- Carries a toothed wheel and a belt pulley, overhung from two bearings, in the drive of a measuring machine's axis.
- Datum: front face of the bearing housing, z forward along the axis (mm).
- Bearings: two 6203 (bore 17, width 12) at z −59 to −47 and −14 to −2. Their outer rings slide in the housing, so the shaft must space the inner rings.
- Wheel: bore 15, chamfered 0.5 at its rear end, hub from z 2 to 25. Pulley: bore 15, from z 25 to 52.6. Both have keyways for 5 × 5 × 16 keys, centred at z 13 and 35.
- Belt pull: 500 N across the shaft at z 43, constant in direction while the shaft turns at up to 150 rpm.
- Torque: 2.7 N m rated, 6.4 N m peak, reversing.
- Clean, dry room. 900 a year.

The belt pull turns with respect to the shaft, so this is a fatigue case. At the first keyway's full width, z 7.5, the moment is 500 × 35.5 = 17.8 N m. A 15 mm section with a slot 5 wide and 3 deep has a modulus of 259 mm³, which gives 69 MPa. C45 carries that without hardening.

The shaft is turned, its keyways are milled and its journals ground to 17.005 mm, a press fit in the bearings. A 21 mm collar between the journals sets the inner rings 33 mm apart; one bearing is pressed on from each end against it. The front journal runs on to z 2, where its shoulder locates the wheel.

Fillets of 0.5 mm at the shoulders ease the stress and still clear the chamfers of the bearing rings and of the wheel's bore. The finish is blackened.

The model, in build123d:

```python
"""Drive shaft. A bearing is pressed on from each end, against the collar."""

from build123d import *

X, Y, Z = Vector(1, 0, 0), Vector(0, 1, 0), Vector(0, 0, 1)
SHAFT_D, JOURNAL_D, COLLAR_D, SHAFT_FILLET = 15, 17.005, 21, 0.5  # the journals are k5
BEARING_W = 12
BEARINGS = (-14, -59)


def at(point, up=Z, along=None):
    """The place whose origin is point, whose z is up and whose x is along."""
    up = Vector(up)
    return Location(Plane(Vector(point), Vector(along) if along is not None else (X if abs(up.X) < 0.9 else Y), up))


ADD = Mode.ADD
CUT = Mode.SUBTRACT


def outline(points):
    """A face through corners (a, b), or (a, b, radius) where one is rounded."""
    with BuildSketch() as sketch:
        with BuildLine():
            Polyline(*(p[:2] for p in points), close=True)
        make_face()
        for p in points:
            if len(p) > 2:
                fillet(sketch.vertices().sort_by_distance((*p[:2], 0))[0], p[2])
    return sketch.face()


def turned(points, mode=ADD):
    """A profile in (radius, z), revolved about z."""
    revolve(outline(points).moved(Location(Plane.XZ)), Axis.Z, mode=mode)


SHAFT_END, SHAFT_SHOULDER = 52.6, 2
KEY_W = 5
KEY_L = 16
KEY_SUNK = 3
KEY_SEATS = {piece: at((SHAFT_D / 2 - KEY_SUNK, 0, z), X, Z) for piece, z in (("Wheel", 13), ("Pulley", 35))}
JOURNALS = [(BEARINGS[1], BEARINGS[1] + BEARING_W), (BEARINGS[0], SHAFT_SHOULDER)]


def shaft_body(journal):
    r, collar, ((low, rear), (front, shoulder)) = SHAFT_D / 2, COLLAR_D / 2, JOURNALS
    turned([(0, low), (journal - 0.5, low), (journal, low + 0.5), (journal, rear, SHAFT_FILLET), (collar, rear), (collar, front), (journal, front, SHAFT_FILLET), (journal, shoulder - 0.2), (journal - 0.2, shoulder),
            (r, shoulder, SHAFT_FILLET), (r, SHAFT_END - 0.5), (r - 0.5, SHAFT_END), (0, SHAFT_END)])


with BuildPart() as shaft:
    shaft_body(JOURNAL_D / 2)
    with BuildSketch(*(Plane(seat) for seat in KEY_SEATS.values())):
        SlotOverall(KEY_L, KEY_W)
    extrude(amount=KEY_W, mode=CUT)

result = shaft.part
```
